This arm raises a crawler's camera, and folds down over the crawler's lid. Distances run along it from the lower pivot; heights are from the line between its pivots.

- Lower pivot: a 12 mm shaft. Two levers, outer faces 91 mm apart, carry the lift torque; each has M4 threads at 44 and 71 mm, 9 mm up.
- Upper pivot at 370 mm: 14 mm bushes with 1 mm inside flanges, beside a carrier 88.6 mm wide.
- Folded, it straddles a lid 80 mm wide at the pivot and 72 mm from 67 mm on, up to 39 mm high. A levelling bar on the centre line reaches 39.4 mm as the arm rises. A deck lies 7 mm below, with pockets down to 11.5 mm at the pivot.
- A hook must reach pins at 228 mm, 23 mm up and 27 to 34 mm off centre.
- A 4.5 mm cable runs along one lower edge. A stop block needs two M3 screws at 282 mm, 9 mm off centre.

Torque is at most 43 N m. Wet, gritty. 120 a year.

The arm has to be a hollow roof over the lid, stiff against twist. A channel of 2.5 mm stainless 304, laser cut and bent, gives the roof without tools or coating, at about 1.1 kg. Milling it from solid would waste nearly the whole block.

Open below, the channel is not stiff against twist by itself. Its sheet is about 160 mm wide when flat, which makes 160 x 2.5³ / 3 = 830 mm⁴; at 75 GPa it twists by 0.34 degrees per N m over 370 mm. The lift can hold at most 43 / 0.37 = 116 N at the upper pivot. If that hangs 10 mm off centre, the arm twists by 0.4 degrees, which a camera's picture bears.

It is 96 mm wide outside, so 91 mm inside fits the levers and leaves 0.2 mm beside each bush flange. Sloping facets, bent by 30 degrees each, carry the flanks up to a flat back. Its inside stands at 44.8 mm, clear of lid and bar. Lips turned in by 60 degrees stiffen the lower edges from 93 to 320 mm; one has three 3 mm holes for cable clips.

Each flank takes half of 43 N m through two screws 27 mm apart, about 800 N each. The eyes have an 11 mm radius, which fits the deck's pockets. A window in each shoulder, from 158 to 250 mm, lets the hook in. Screw heads are countersunk.

The part in CadQuery (millimetres):

```python
"""Arm."""

import math
import cadquery as cq

ARM_L, ARM_T, ARM_BEND_R, ARM_W, ARM_EYE_R = 370, 2.5, 2.5, 96, 11
ARM_FLANK, ARM_LIP, ARM_FACETS, ARM_BEND, LIP_BEND = (4, 22), 11, (11, 31.5), 30, 60
ARM_BACK, ARM_LIPS, ARM_RELIEF = (21, 374), (93, 320), 3  # along the arm from its pivot
ARM_WINDOW = [(158, 4), (250, 4), (250, 17.5), (173, 17.5)]  # along the arm, and up the wide facet from its corner; it keeps one thickness from the bend
ARM_SCREWS, ARM_CLIPS, CLIP_ON_LIP = [(44, 9), (71, 9)], (120, 165, 245), 7
REST_AT = 282
REST_SCREW_X = 9
SHAFT_D = 12
SUNK_HEAD = {3: (6.72, 2), 4: (8.96, 2.5), 5: (11.2, 3)}  # ISO 10642: head diameter, key


def polar(r, angle):
    return r * math.cos(math.radians(angle)), r * math.sin(math.radians(angle))


def across(y):
    """The plane at y, with x and z as its axes; it faces forward."""
    return cq.Workplane("XZ", origin=(0, y, 0))


def flank(x):
    """The plane at x, with y and z as its axes; it faces left."""
    return cq.Workplane("YZ", origin=(x, 0, 0))


LEVER_HOLES = [(-s, n) for s, n in ARM_SCREWS]


def arm_corners():
    """The outside of the arm's left half as (x, z), from the lip's edge to the back."""
    lip, first, second = polar(ARM_LIP, -90 - LIP_BEND), polar(ARM_FACETS[0], 90 + ARM_BEND), polar(ARM_FACETS[1], 90 + 2 * ARM_BEND)
    x, (low, high) = ARM_W / 2, ARM_FLANK
    return [(x + lip[0], low + lip[1]), (x, low), (x, high), (x + first[0], high + first[1]), (x + first[0] + second[0], high + first[1] + second[1])]


def setback(angle):
    """From a bend's outer corner to where its radius begins."""
    return (ARM_BEND_R + ARM_T) * math.tan(math.radians(angle / 2))


def arm_section(y, lips):
    outside = arm_corners() if lips else [(ARM_W / 2, ARM_FLANK[1] - setback(ARM_BEND) - 1), *arm_corners()[2:]]
    corners = [cq.Vector(*p) for p in [*outside, *[(-x, z) for x, z in outside[::-1]]]]
    runs = [(b - a).normalized() for a, b in zip(corners, corners[1:])]

    # the ends of each flat run, with its direction
    ends = [(corners[0], runs[0])]
    for corner, into, out in zip(corners[1:], runs, runs[1:]):
        back = setback(math.degrees(into.getAngle(out)))
        ends += [(corner - into * back, into), (corner + out * back, out)]
    ends.append((corners[-1], runs[-1]))
    outer = [p for p, _ in ends]
    inner = [p + cq.Vector(-d.y, d.x) * ARM_T for p, d in reversed(ends)]

    section = across(y).moveTo(outer[0].x, outer[0].y)
    for skin, turn in ((outer, inner[0]), (inner, outer[0])):
        for start, end in zip(skin[1::2], skin[2::2]):
            section = section.lineTo(start.x, start.y).tangentArcPoint(end, relative=False)
        section = section.lineTo(skin[-1].x, skin[-1].y).lineTo(turn.x, turn.y)
    return section.close()


def flank_outline(plane):
    """One flank between its bends, with both eyes and the reliefs at the lip's ends, as (y, z)."""
    low, high = ARM_FLANK[0] + setback(LIP_BEND), ARM_FLANK[1] - setback(ARM_BEND)
    (rear, front), (first, last) = (-s for s in ARM_BACK), (-s for s in ARM_LIPS)
    foot = [polar(ARM_EYE_R, angle) for angle in (-112, -26, 60)]
    head = [(y - ARM_L, z) for y, z in (polar(ARM_EYE_R, angle) for angle in (160, 227.5, 295))]
    return (
        plane
        .polyline([foot[2], (rear + 2, high - 1.5), (rear, high - 1.5), (rear, high), (front, high), (front, high - 1.5), head[0]])
        .threePointArc(head[1], head[2])
        .polyline([(-ARM_L + 25, -1), (last - ARM_RELIEF, -1), (last - ARM_RELIEF, low + 1.5), (last, low + 1.5), (last, low),
                   (first, low), (first, low + 1.5), (first + ARM_RELIEF, low + 1.5), (first + ARM_RELIEF, -2), (-24, -2), foot[0]],
                  includeCurrent=True)
        .threePointArc(foot[1], foot[2])
        .close()
    )


def on_facet(side, start, angle, distance):
    """The plane of the arm's skin, distance beyond a corner, with its x axis along the arm."""
    (x, z), (u, v) = start, polar(1, angle)
    normal = polar(1, angle - 90 if angle > 0 else angle + 90)
    return cq.Plane((side * (x + u * distance), 0, z + v * distance), (0, -1, 0), (side * normal[0], 0, normal[1]))


LIP_FACE = on_facet(-1, arm_corners()[1], -90 - LIP_BEND, CLIP_ON_LIP)
PIVOT_BUSH = (12, 14, 3, 20)
ARM_TOP, REST_SCREWS = arm_corners()[-1][1], [(side * REST_SCREW_X, -REST_AT) for side in (1, -1)]


def arm_window(way):
    """The lowering hook reaches the lid's stud through it."""
    corners = [(s, way * up) for s, up in ARM_WINDOW[::way]]
    return cq.Sketch().polygon([*corners, corners[0]]).vertices().fillet(1)


arm = arm_section(-ARM_BACK[0], False).extrude(ARM_BACK[1] - ARM_BACK[0])
arm = arm.union(arm_section(-ARM_LIPS[0], True).extrude(ARM_LIPS[1] - ARM_LIPS[0]))
for side in (1, -1):
    x = side * ARM_W / 2
    facet = on_facet(side, arm_corners()[3], 90 + 2 * ARM_BEND, 0)
    outward = cq.Plane((x, 0, 0), (0, side, 0), (side, 0, 0))
    arm = (
        arm.union(flank_outline(flank(x)).extrude(-side * ARM_T))
        .cut(cq.Workplane(facet).placeSketch(arm_window(-side)).extrude(-ARM_T))
        .cut(flank(x).circle(SHAFT_D / 2 + 0.1).extrude(-side * ARM_T))
        .cut(flank(x).moveTo(-ARM_L, 0).circle(PIVOT_BUSH[1] / 2).extrude(-side * ARM_T))
        .copyWorkplane(cq.Workplane(outward))
        .pushPoints([(side * y, z) for y, z in LEVER_HOLES])
        .cskHole(4.8, 8.4, 90, ARM_T)
    )
arm = arm.cut(cq.Workplane(LIP_FACE).pushPoints([(s, 0) for s in ARM_CLIPS]).circle(3 / 2).extrude(-ARM_T))
arm = (
    arm.copyWorkplane(cq.Workplane("XY", origin=(0, 0, ARM_TOP)))
    .pushPoints(REST_SCREWS)
    .cskHole(3.4, SUNK_HEAD[3][0], 90, ARM_T)
)

result = arm
```
